Design the bearing block for a motor-driven arm that clamps a landed drone to its deck. Zero is on the pivot axis, in the middle of the arm; y runs along the axis and z is up.

- Stands on a flat plate at z = -41 mm and is screwed from below.
- The arm is 16 mm wide with a hub of 14 mm radius. It turns on a 12 mm shaft in two plain bushes of 14 mm outside diameter, 8 mm long, with 1 mm flanges toward the arm. End play is 0.2 mm a side.
- A worm gearmotor bolts on at the +y end. Its four M4 threads, 6 mm deep, are at x = ±15, z = -35 and 13. Its 2 mm long pilot, 13.97 mm across, centres in the bush bore.
- Sensor posts stand under the arm from x = 11 mm outward on both sides.
- A cover leaves 45 mm of width and 20.5 mm above the axis; its upper inside corners have a 6 mm radius.
- Torque is up to 10 N m. Outdoors; 80 a year.

Shaft and gearmotor must share one axis, so both bearings belong in one piece. I mill it from 6061-T6 and ream the two 14 mm seats in line from the lug's side. The motor's pilot then finds the same bore.

The gap is 18.4 mm: the 16 mm arm, two flanges and the play. Its floor lies at z = -17, 3 mm under the hub. The motor side is a cheek 44 mm wide and 15 mm thick. Counterbores 8 mm deep sink the M4 heads out of the arm's way and leave 7 mm under them, so a 12 mm screw enters the motor by 5.

The far bearing carries no motor, so it is a lug 21 mm wide and 9 mm thick. The bridge has the same width and clears the sensor posts by 0.5 mm a side.

Three M5 threads, 12 mm deep, hold the foot. At 10 N m, tipping about the cheek's edge, the farther cheek screw pulls about 10,000 x 28 / (28² + 16²) = 270 N, which is little for M5.

The model, in CadQuery:

```python
"""Pivot fork."""

import cadquery as cq

CLEAR = {3: 3.4, 4: 4.5, 5: 5.5, 6: 6.6}  # clearance holes
LEAD_IN = 0.5
PIVOT_H = 45
DECK_ARM_W = 16
BUSH_D = 14
BUSH_FLANGE = 1
END_PLAY = 0.2
DRIVE_PLATE_T = 4
FORK_GAP = DECK_ARM_W / 2 + END_PLAY + BUSH_FLANGE
FORK_FOOT, FORK_TOP, FORK_FLOOR = DRIVE_PLATE_T - PIVOT_H, 20, -17
LUG_W, LUG_T, CHEEK_W, CHEEK_T, CHEEK_BORE, CHEEK_BORE_D = 21, 9, 44, 15, 8, 8
GEAR_FACE = FORK_GAP + CHEEK_T
FORK_SCREWS = [(-6, GEAR_FACE - CHEEK_T / 2), (6, GEAR_FACE - CHEEK_T / 2), (0, -FORK_GAP - LUG_T / 2)]
GEAR_HOLES = [(x, z) for x in (-15, 15) for z in (-35, 13)]

cheek = (
    cq.Workplane("XY", origin=(0, FORK_GAP, FORK_FOOT))
    .box(CHEEK_W, CHEEK_T, FORK_TOP - FORK_FOOT, centered=(True, False, False))
    .edges("|Y and >Z")
    .fillet(6)
)
lug = (
    cq.Workplane("XZ", origin=(0, FORK_GAP, 0))
    .moveTo(-LUG_W / 2, FORK_FOOT)
    .lineTo(LUG_W / 2, FORK_FOOT)
    .lineTo(LUG_W / 2, 0)
    .threePointArc((0, LUG_W / 2), (-LUG_W / 2, 0))
    .close()
    .extrude(2 * FORK_GAP + LUG_T)
)
gap = cq.Workplane("XY", origin=(0, 0, FORK_FLOOR)).box(
    CHEEK_W, 2 * FORK_GAP, PIVOT_H, centered=(True, True, False)
)
bore = cq.Workplane("XZ").circle(BUSH_D / 2).extrude(CHEEK_W, both=True)  # H7, in line

fork = cheek.union(lug).cut(gap).cut(bore)
fork = (
    fork.faces(">Y")
    .edges("%CIRCLE")
    .edges(cq.selectors.RadiusNthSelector(-1))
    .chamfer(LEAD_IN)
)
fork = (
    fork.copyWorkplane(cq.Workplane("XZ", origin=(0, FORK_GAP, 0)))
    .pushPoints(GEAR_HOLES)
    .cboreHole(CLEAR[4], CHEEK_BORE_D, CHEEK_BORE, depth=CHEEK_T)
)
screws = (
    cq.Workplane("XY", origin=(0, 0, FORK_FOOT))
    .pushPoints(FORK_SCREWS)
    .circle(2.5)
    .extrude(12)  # M5
)

result = fork.cut(screws)
```
